- What it does: shuts the window through which a toothed belt is fitted and inspected in a robot's elbow.
- Window: 46 mm wide, 52 mm high, corners of 12 mm. Its centre is the datum.
- Around it is a flat machined face, 65 mm wide and 92 mm high, on the same centre. On one side the arm's tube rises beside this face.
- Four M4 threads in that face at ±23 mm across and ±36 mm up.
- A soft gasket, 0.8 mm thick when closed, lies in between and needs even pressure.
- The belt, and the pulley behind the window, stay more than 15 mm behind the face.
- Loads: gasket pressure and the odd knock.
- Spatter, dust and splashes; IP54.
- Carried on the moving arm.
- 300 a year.

Nothing behind the window needs extra room, so the cover can be a flat plate. It is laser-cut from 6061 sheet, tumbled and painted, and needs no tool or machining.

The outline is 62 × 86 mm with 8 mm corners. It stays within the machined face, at least 1.5 mm short of its edge on the tube's side, and overlaps the window by 8 mm at the sides and 17 mm above and below. The four 4.5 mm holes follow the threads.

The screws are 72 mm apart along the height, and the plate has to press the gasket evenly between them. At 4 mm it is eight times as stiff as 2 mm sheet, since stiffness goes with the cube of thickness. In aluminium it still weighs under 60 g, which the arm does not notice.

CAD program (CadQuery, mm):

```python
"""J4 belt cover."""

import cadquery as cq

CLEARANCE = {3: 3.4, 4: 4.5, 5: 5.5, 6: 6.6, 8: 9, 10: 11, 12: 13.5, 16: 18}

J4_COVER = (62, 86, 4)

w, h, t = J4_COVER
result = (
    cq.Workplane("XY")
    .rect(w, h)
    .extrude(t)
    .edges("|Z")
    .fillet(8)
    .faces(">Z")
    .workplane(origin=(0, 0, t))
    .rarray(46, 72, 2, 2)
    .hole(CLEARANCE[4])
)
```
